Motors leave us with an open power connector, and its pins need protection from dirt and knocks until the fitter plugs in the cable. Design the cover for it.

The connector is a round shell with an outside thread, 1 3/8-18 UNEF: 34.9 mm over the crests, 1.41 mm pitch, about 0.75 mm deep. Measured down from the shell's rim, the screw heads on its flange start at 14.3 mm and the flange itself at 18.8 mm. The pins end below the rim.

The cover goes on by a push and comes off by hand, without tools and without turning. It must stay on through transport, and be seen at once so that nobody leaves it on. It is thrown away after use. We need 12,000 a year.

A throwaway part that snaps over a thread wants a soft, cheap plastic: LDPE, injection moulded, in red so that it is noticed.

A full inner thread would have to be screwed on. Instead three short nubs, each 10° long, catch 0.3 mm deep near the seventh turn, 8 to 10 mm below the rim. Elsewhere the skirt has 0.1 mm of play over the crests, growing with draft, so it can bend between the nubs as they ride over the thread. Sloping flanks on the nubs let them snap on, pull off and leave the mould's core.

The nubs are stepped along the right-hand thread, to 9.31, 9.78 and 10.25 mm below the inside of the top, going clockwise as seen from above. At one height only one nub would catch fully: the thread's groove sinks 1.41 / 3 = 0.47 mm from each nub to the next, so the other two would stand almost on the crests and the cap might come off in transport. Pushed on at any angle, the stepped nubs drop into the groove together, with the top at most one pitch, 1.4 mm, off the rim.

The skirt is 13.3 mm long and stops 1 to 2.4 mm above the screw heads. The top is 1.2 mm thick, and the skirt thins from 1.2 to about 0.8 mm at its mouth. The top's edge stands 1.5 mm out beyond the skirt, which gives the fingers something to pull.

The part in CadQuery (millimetres):

```python
"""Power cap."""

import math
import cadquery as cq

MS_PITCH = 25.4 / 18
POWER = dict(thread=34.9)  # MS3102A22-23P, 1 3/8-18 UNEF
CAP_H, CAP_T, CAP_RIM, CAP_DRAFT = 14.5, 1.2, 2.8, 0.8
CAP_PLAY = 0.1  # over the thread, so that the skirt can bend between its nubs
CAP_NUBS, CAP_NUB_ARC, CAP_NUB, CAP_NUB_TURNS = 3, 10, 0.3, 7  # they catch so deep near that turn of the thread, and are stepped along it


def lean(depth, angle):
    return depth * math.tan(math.radians(angle))


crest, skirt = POWER["thread"] / 2, CAP_H - CAP_T
r, tip, taper, down = crest + CAP_PLAY, crest - CAP_NUB, lean(skirt, CAP_DRAFT), CAP_NUB_TURNS * MS_PITCH - 0.1
ramp = 0.1 + lean(r + taper - tip, 55)
nub = (
    cq.Workplane("XZ")
    .polyline([(r + taper, ramp - down), (tip, 0.1 - down), (tip, -0.1 - down), (r + taper, -ramp - down)])
    .close()
    .revolve(CAP_NUB_ARC, (0, 0, 0), (0, 1, 0))
)
cap = (
    cq.Workplane("XZ")
    .polyline([(0, 0), (r, 0), (r + taper, -skirt), (r + CAP_T - taper, -skirt), (r + CAP_T, 0), (crest + CAP_RIM, 0), (crest + CAP_RIM, CAP_T),
               (1.4, CAP_T), (1, CAP_T - 0.2), (0, CAP_T - 0.2)])
    .close()
    .revolve(360, (0, 0, 0), (0, 1, 0))
    .edges(cq.selectors.RadiusNthSelector(-2)).fillet(0.4)  # skirt to rim
    .edges(cq.selectors.RadiusNthSelector(-1)).fillet(0.4)  # both edges of the rim
)
for k in range(CAP_NUBS):  # a right-hand thread rises counter-clockwise
    cap = cap.union(
        nub.rotate((0, 0, 0), (0, 0, 1), CAP_NUB_ARC + k * 360 / CAP_NUBS)
        .translate((0, 0, (k - 1) * MS_PITCH / CAP_NUBS))
    )

result = cap
```
